This shaft joins a tilting gear to the hub of a dummy antenna dish. Take the gear's centre as datum and measure toward the dish.

The gear's back is at 10 mm. It has a 20 mm bore going in to 3.5 mm, a central M6 thread beyond that, and a hole for a 3 mm dowel, 6.8 mm off centre, on the same side as the hub's dowel. The hub's face is at 59 mm. It has a 24 mm bore 3 mm deep, two M5 threads at ±21 mm and a 4 mm dowel 21 mm off centre, square to the threads.

The dish is screwed to the hub first. The whole group then has to be fixed to the gear from the dish's side, through an 11 mm passage. An open frame round the gear ends at 16 mm, 57 mm out from the axis, and the shaft tilts 25° within it.

If the dish jams, both drives together bend the shaft with 11.7 N·m. Make 5 a year, for indoor use.

Fixing from the dish's side means one long-reach screw on the centre line. An 11 mm bore runs in from the hub end to 24 mm, where an M6 cap screw's head seats, and a 6.6 mm hole goes on to the gear.

The shaft is turned from C45 and blackened. A 19.98 mm spigot centres the gear, and the 24 mm body forms the shoulder that it pulls against. The spigot's root is the weakest section: 11,700 / 774 mm³ = 15 MPa. About the shoulder's edge the same moment asks 11.7 / 0.012 = 975 N of the screw, well within an M6.

The flange is 72 mm across and 9 mm thick, with a 3 mm fillet at its root. Tilted 25°, its rear edge comes back to 50 cos 25° - 36 sin 25° = 30 mm, which is 14 mm clear of the frame.

A 23.98 mm pilot centres the hub. The 3 mm dowel is pressed into the spigot's end, and the hub's dowel slides into the flange.

The model, in CadQuery:

```python
"""Output shaft. x = 0 is the gear's centre, and the dish lies toward -x, so the brief's distances are negative here."""

import cadquery as cq

CLEAR = {2: 2.2, 3: 3.4, 4: 4.5, 5: 5.5, 6: 6.6}
LEAD_IN = 0.4
PLAY = 0.04  # half of it comes off the diameters of the spigot and the pilot
TIGHT, FREE = 0.02, 0.02  # the spigot's dowel hole is reamed half of TIGHT under the dowel's size, and the flange's is reamed FREE over
GEAR_BACK = -10
SPIGOT_D = 20
SPIGOT_L = 6
GEAR_DOWEL_D = 3
GEAR_DOWEL_R = 6.8
GEAR_DOWEL_DEPTH = 5.5
SHAFT_D, SHAFT_FILLET, FLANGE_D, FLANGE_T = 24, 3, 72, 9
SHAFT_BORE = 11
SHAFT_SCREW_X = -24
OUTPUT_PILOT_D = 24
PILOT_L = 2.5
OUTPUT_FACE = -59
OUTPUT_SCREW_R = 21
FLANGE_DOWEL_D = 4

SHAFT_END = GEAR_BACK + SPIGOT_L
PILOT_END = OUTPUT_FACE - PILOT_L

spigot, back = (SPIGOT_D - PLAY / 2) / 2, OUTPUT_FACE + FLANGE_T
pilot = (OUTPUT_PILOT_D - PLAY / 2) / 2

OUTPUT_SCREWS, OUTPUT_DOWEL = [(-OUTPUT_SCREW_R, 0), (OUTPUT_SCREW_R, 0)], (0, OUTPUT_SCREW_R)

shaft = (
    cq.Workplane("XY")
    # From the gear's spigot to the rim of the flange
    .moveTo(SHAFT_END, 0)
    .lineTo(SHAFT_END, spigot - 0.5)
    .lineTo(SHAFT_END - 0.5, spigot)
    .lineTo(GEAR_BACK, spigot)
    .lineTo(GEAR_BACK, SHAFT_D / 2)
    .lineTo(back + SHAFT_FILLET, SHAFT_D / 2)
    .tangentArcPoint((back, SHAFT_D / 2 + SHAFT_FILLET), relative=False)
    .lineTo(back, FLANGE_D / 2 - 0.8)
    .lineTo(back - 0.8, FLANGE_D / 2)
    # From the rim to the end of the pilot
    .lineTo(OUTPUT_FACE + 0.5, FLANGE_D / 2)
    .lineTo(OUTPUT_FACE, FLANGE_D / 2 - 0.5)
    .lineTo(OUTPUT_FACE, pilot)
    .lineTo(PILOT_END + 0.5, pilot)
    .lineTo(PILOT_END, pilot - 0.5)
    .lineTo(PILOT_END, 0)
    .close()
    .revolve(360, (0, 0, 0), (1, 0, 0))
)

# Bore and clearance hole for the shaft's screw
pilot_end = cq.Workplane("YZ", origin=(PILOT_END, 0, 0))
shaft = shaft.cut(pilot_end.circle(SHAFT_BORE / 2).extrude(SHAFT_SCREW_X - PILOT_END))
shaft = shaft.cut(
    cq.Workplane("YZ", origin=(PILOT_END, 0, 0)).circle(CLEAR[6] / 2).extrude(SHAFT_END - PILOT_END)
)

# Dowel hole in the spigot
shaft = shaft.cut(
    cq.Workplane("YZ", origin=(SHAFT_END, 0, 0))
    .center(0, GEAR_DOWEL_R)
    .circle((GEAR_DOWEL_D - TIGHT / 2) / 2)
    .extrude(-GEAR_DOWEL_DEPTH)
)

# Screw holes and dowel hole in the flange
shaft = shaft.cut(
    cq.Workplane("YZ", origin=(OUTPUT_FACE, 0, 0))
    .pushPoints(OUTPUT_SCREWS)
    .circle(CLEAR[5] / 2)
    .extrude(FLANGE_T)
)
shaft = shaft.cut(
    cq.Workplane("YZ", origin=(OUTPUT_FACE, 0, 0))
    .pushPoints([OUTPUT_DOWEL])
    .circle((FLANGE_DOWEL_D + FREE) / 2)
    .extrude(FLANGE_T)
)
shaft = shaft.edges(cq.selectors.NearestToPointSelector((OUTPUT_FACE, *OUTPUT_DOWEL))).chamfer(LEAD_IN)

result = shaft
```
